- Centres a roller tube on a hexagonal shaft, one plug in each end.
- Tube: 31.75 mm outside, 28.55 mm bore.
- Shaft: 12.7 mm across flats.
- A 5/32 inch spring pin crosses plug and shaft 6.5 mm inside the tube's end, square to two of the shaft's flats. At one end the pin also passes through the tube and carries the torque. At the other it ends inside the plug.
- A rubber sleeve of 30.5 mm bore is pushed on over one plug's outer end after assembly.
- Radial load about 25 N, up to 1,500 rpm.
- Two for the rig, identical if possible.

The pin takes the torque from shaft to tube, so the plug only has to centre the tube and keep it from sliding past the end. Printed PETG is strong enough for that.

The body is 28.25 mm across and 25 mm long, which keeps the tube from rocking. The hexagonal bore is 13.05 mm across flats, 0.35 mm over the shaft, with a lead-in at both ends. At the hexagon's corners 6.6 mm of wall remains.

A 2 mm rim, as wide as the tube, stops against the tube's end. Its 1 mm chamfer brings the outer face down to 29.75 mm, under the sleeve's 30.5 mm, so the rubber starts freely and then climbs onto the tube.

The pin hole is 8.5 mm from the outer face: 2 mm of rim and the 6.5 mm asked for. It is drilled to 4 mm after printing, because a spring pin needs a true hole. Both ends use the same plug.

CAD program (build123d, mm):

```python
"""Hex plug."""

from build123d import *

LEAD_IN = 0.6
PLUG_RIM = 2
PLUG_PLAY = 0.3  # the plug pushes in, and is pinned
HEX = 12.7
HEX_PLAY = 0.35
TUBE_D = 31.75
TUBE_WALL = 1.6
TUBE_BORE = TUBE_D - 2 * TUBE_WALL
TUBE_LENGTH = 422
SLEEVE_D = 34
SLEEVE_LENGTH = 409
HEX_PLUG_LENGTH = 25
RIM_CHAMFER = 1  # leads the sleeve on
PIN_D = 4  # hole for 5/32 inch spring pins
PIN_INSET = (TUBE_LENGTH - SLEEVE_LENGTH) / 2


def radial(along, angle, radius):
    """A place on the side of something that lies along z, its own z pointing outward."""
    return Pos(0, 0, along) * Rot(0, 0, angle) * Pos(radius, 0, 0) * Rot(0, 90, 0)


def hexagon(plane, across):
    with BuildSketch(plane) as section:
        RegularPolygon(across / 2, 6, major_radius=False)
    return section.sketch


def half_section(points):
    """Points (radius, height) of something that is revolved about z."""
    with BuildSketch(Plane.XZ) as section:
        Polygon(*points, align=None)
    return section.sketch


def cut_hex_bore(across, depth):
    """A hexagon through the piece along z, with a lead-in at both ends."""
    extrude(hexagon(Plane.XY, across), amount=depth, mode=Mode.SUBTRACT)
    for z, way in ((0, 1), (depth, -1)):
        loft([hexagon(Plane.XY.offset(z), across + 2 * LEAD_IN), hexagon(Plane.XY.offset(z + way * LEAD_IN), across)], mode=Mode.SUBTRACT)


def cut_pin_holes(*stations):
    """Holes along y for the spring pins, through two flats of the hexagon."""
    with Locations(*[radial(h, 90, 0) for h in stations]):
        Cylinder(PIN_D / 2, SLEEVE_D, mode=Mode.SUBTRACT)


def plug_outline(rim_d, bore, length):
    rim, r, end = rim_d / 2, (bore - PLUG_PLAY) / 2, PLUG_RIM + length
    return half_section([(0, 0), (rim - RIM_CHAMFER, 0), (rim, RIM_CHAMFER), (rim, PLUG_RIM), (r, PLUG_RIM), (r, end - 1), (r - 1, end), (0, end)])


with BuildPart() as plug:
    revolve(plug_outline(TUBE_D, TUBE_BORE, HEX_PLUG_LENGTH), Axis.Z)
    cut_hex_bore(HEX + HEX_PLAY, PLUG_RIM + HEX_PLUG_LENGTH)
    cut_pin_holes(PLUG_RIM + PIN_INSET)

result = plug.part
```
